- Protects a round lamp board on a rover's roof, and lets its light out upward and sideways.
- Datum: the board's centre, nose toward −y.
- The board is 102 mm across, with lamps out to a radius of 39 mm.
- Three M3 screws on a radius of 32 mm, at 60°, 180° and 300° from +x, pass through spacers that end 10 mm above the board.
- A camera gimbal turns about (0, −98). At this height its moving pieces reach 40 mm from that axis, and they sway a little on soft mounts.
- Used under a roof; wiped clean by hand.
- 100 a year.

The lamps must show through, and the piece can be flat, so it is laser cut from 3 mm clear acrylic sheet. No forming or tooling is needed.

A 120 mm disc overhangs the board by 9 mm all round. At the front a full disc would reach y −60, only 38 mm from the gimbal's axis, and the gimbal needs 40. I cut a notch of 46 mm radius about that axis, which leaves 6 mm for sway and tolerances. The notch takes 8 mm off the disc's front edge, to y −52, so the board's edge at −51 is still just covered.

The two points where notch and rim meet are rounded to 3 mm, since sharp acrylic corners chip and scratch the hand that wipes them. The three screw holes are 3.4 mm, which leaves the screws free of the plastic.

CAD program (build123d, mm):

```python
"""Ring cover. The origin is over the board's centre, on the cover's underside, 10 above the board.
ring_y and pan_y are the places of the board's centre and the gimbal's axis along the rover."""

from build123d import *

clear = {2: 2.4, 3: 3.4, 4: 4.5, 5: 5.5}  # clearance holes
ring_y = 83
ring_screw_r = 32
cover_d, cover_t = 120, 3
cover_notch_r = 46  # about the gimbal's axis: its moving pieces reach 40, which leaves 6 for tolerances and their sway on the soft mounts
pan_y = -15


def circle_of(diameter, count, start=0):
    return [Rot(0, 0, start + 360 * k / count) * Pos(diameter / 2, 0, 0) for k in range(count)]


RING_HOLES = circle_of(2 * ring_screw_r, 3, 60)

with BuildPart() as cover:
    with BuildSketch() as outline:
        Circle(cover_d / 2)
        with Locations((0, pan_y - ring_y)):
            Circle(cover_notch_r, mode=Mode.SUBTRACT)
        fillet(outline.vertices().group_by(Axis.Y)[0], 3)
    extrude(amount=cover_t)
    with Locations(*RING_HOLES):
        Hole(clear[3] / 2)

result = cover.part
```
